Inside the end of a drone's carbon arm tube (bore 23 mm) lie a capacitor and a mated power plug. Rotor vibration of up to 73 Hz would make them rattle and wear their leads. We want one piece that holds both in the tube and can be pulled out by hand for service.

From the tube's axis, the capacitor's centre is at x -4.8 mm; it is 10 mm in diameter, 30 mm long and weighs 4 g. The plug's centre is at x 4.4 mm; its section is 5.4 mm in x by 15.6 mm in y, it is 28 mm long and weighs 4 g. Both lie along the tube. Temperatures run from -10 °C to those of a warm motor pod. The yearly number is 400.

Soft rubber can hold all three fits by squeeze alone, damp the vibration and still pull out. I choose EPDM, which stays elastic in the cold and bears warmth.

The shape is flat, so it is cut by laser from 6 mm sheet and needs no mould. The disc is 23.6 mm across for the 23 mm bore. The capacitor's hole is 9.4 mm, and the plug's opening 4.8 x 15 mm with 1.5 mm corners. Each is 0.6 mm under what it grips.

The two openings nearly fill the disc. About 2 mm of rubber remains between them and a little more towards the rim, enough for parts of 4 g each. The plug's opening is rounded at the corners because a sharp cut in stretched rubber would tear.

The part in CadQuery (millimetres):

```python
"""Lead grip."""

import cadquery as cq

TUBE_D = 25
TUBE_WALL = 1
GRIP_T = 6
SQUEEZE = 0.6
CAPACITOR_D = 10
CAPACITOR_AT = (-4.8, 0, 246)
ARM_PLUG, ARM_PLUG_AT = (5.4, 15.6, 28), (4.4, 0, 244)  # XT30 (2+2), plug in socket

plug = (
    cq.Workplane("XY")
    .moveTo(*ARM_PLUG_AT[:2])
    .rect(ARM_PLUG[0] - SQUEEZE, ARM_PLUG[1] - SQUEEZE)
    .extrude(GRIP_T)
    .edges("|Z")
    .fillet(1.5)
)

grip = (
    cq.Workplane("XY")
    .circle((TUBE_D - 2 * TUBE_WALL + SQUEEZE) / 2)
    .moveTo(*CAPACITOR_AT[:2])
    .circle((CAPACITOR_D - SQUEEZE) / 2)
    .extrude(GRIP_T)
    .cut(plug)
)

result = grip
```
